- Job: the front cross beam of a tracked carrier. It joins two main beams and carries the pivots of a fork mast.
- Datum: the machine's centreline and this beam's own axis, which lies 300 mm above the ground.
- Main beams: 100 mm wide, centred 480 mm to each side. Their flat end caps stand 50 mm behind the axis. Tie plates, cut to suit this beam, grip it 426 mm out and close its ends 530 mm out.
- Mast pivots: centred 325 mm to each side, with their pins 100 mm ahead of the axis at its height. Each hangs on two plates, 59 mm either side of its centre.
- Load at each pivot: 33 kN rearward and 11 kN down.
- Room: nothing lower than 200 mm above the ground.
- Outdoors, in mud. 120 a year.

Each pivot pushes back and down with about 35 kN, 101 mm inboard of the tie plate that supports it. That bends the beam with 3.5 kN m. The 11 kN acts 100 mm ahead of the axis, so it also twists the beam with 1.1 kN m.

Twist calls for a closed section. I take stock square tube, 100 x 100 x 6 in S355. Bending gives about 68 MPa and torsion about 10 MPa. Its flat rear face lies full against the main beams' end caps, so the large rearward push goes straight into them. Its underside is 250 mm above the ground.

The piece is one saw cut at each end, 1,060 mm long, so that it reaches the outer faces of both main beams. I leave it undrilled: everything it carries is welded on, and the closed ends keep mud out.

The model, in FreeCAD:

```python
"""Nose beam."""

import FreeCAD as App
import Part
from FreeCAD import Vector

BEAM = (100, 150, 8)
BEAM_X = 480
NOSE_BEAM = (100, 100, 6)


def both(size, middle=0):
    return middle - size / 2, middle + size / 2


def pad(span, size, r):
    """Rectangle with round corners, extruded along X."""
    w, h = size
    length = span[1] - span[0]
    bar = Part.makeBox(length, w, h, Vector(span[0], -w / 2, -h / 2))
    middle = (span[0] + span[1]) / 2
    corners = [e for e in bar.Edges if abs(e.CenterOfMass.x - middle) < 0.001]
    # The end faces' edges along Y and Z are centred at the ends of the span
    return bar.makeFillet(r, corners)


def box_section(span, section):
    """Cold-formed hollow section, EN 10219: the corners' outside radius is two walls."""
    w, h, wall = section
    outside = pad(span, (w, h), 2 * wall)
    inside = pad((-4000, 4000), (w - 2 * wall, h - 2 * wall), wall)
    return outside.cut(inside)


result = box_section(both(2 * BEAM_X + BEAM[0]), NOSE_BEAM)
Part.show(result)
```
